Design the pivot pin on which one jaw of an air gripper swings.

- The jaw's boss is 18.6 mm long with a 7.0 mm bore, and swings 17° at each stroke.
- The pin stands between two plates whose inner faces are 19 mm apart. Each plate has a seat for it, 7.1 mm across and 1 mm deep, and the pin must also hold the plates at that distance.
- An M3 x 8 countersunk screw comes through each plate into the pin. The tip of its head reaches 0.2 mm past the seat's floor, where it is 3.4 mm across, and must not touch the pin.
- During assembly the pin is screwed to one plate first and must be kept from turning.
- The jaw loads it sideways with up to 385 N.
- It is greased once and runs for 4 million strokes.
- Yearly need: 40,000.

This is bar work: free-cutting steel, turned, tapped at both ends, ground and nickel plated.

The diameter is 6.96 mm, which gives the jaw 0.04 mm of play. The length is 21 mm, so the pin bottoms in both seats and the screws clamp the plates against it, not against the jaw. Chamfers of 0.3 mm lead it into the seats.

The threads are 8 mm deep. Their mouths open to 4 mm, which keeps 0.3 mm all round the screw head's tip, so the head clamps the plate and not the pin.

Two flats, 6 mm apart and 5 mm long, lie at mid-length. A spanner holds the pin there for the first screw, and inside the jaw the flats store grease.

This is also the weakest section. With the load spread over the boss, bending is 385 x 19 / 8 = 914 N·mm. On a 6 mm round with a 2.5 mm hole that is about 44 MPa.

The part in CadQuery (millimetres):

```python
"""Post S."""

import cadquery as cq

PITCH = {3: 0.5, 4: 0.7, 5: 0.8}  # ISO metric coarse
LEAD_IN = 0.3
RUNNING = 0.04  # comes off rod, posts and pins
HEIGHT = 24
PLATE_T = 2.5
GAP = HEIGHT - 2 * PLATE_T
POST_M = {"S": 3, "D": 4}
POST_D = 7
POST_SEAT = 1
POST_THREAD = 8
POST_L = GAP + 2 * POST_SEAT
PIVOT_MOUTH = {"S": 0.5, "D": LEAD_IN}  # S, this pin, clears the countersunk screw heads, which reach through the seats' floors
POST_FLATS, POST_FLATS_L = 6, 5  # a spanner holds a post by these while it is screwed to the first plate; in the jaw they keep grease


def tap_drill(m):
    return round(m - PITCH[m], 1)


kind = "S"
d = POST_D - RUNNING
length = POST_L
mouth = PIVOT_MOUTH["S"]

m = POST_M[kind]
flats = cq.Workplane("XY").rarray(POST_FLATS + d, 1, 2, 1).box(d, d, POST_FLATS_L)
piece = (
    cq.Workplane("XY")
    .cylinder(length, d / 2)
    .edges("%CIRCLE")
    .chamfer(LEAD_IN)
    .faces(">Z")
    .workplane()
    .hole(tap_drill(m))
    .faces(">Z")
    .workplane()
    .cskHole(m, m + 2 * mouth, 90, depth=POST_THREAD)
    .faces("<Z")
    .workplane()
    .cskHole(m, m + 2 * mouth, 90, depth=POST_THREAD)
    .cut(flats)
)

result = piece
```
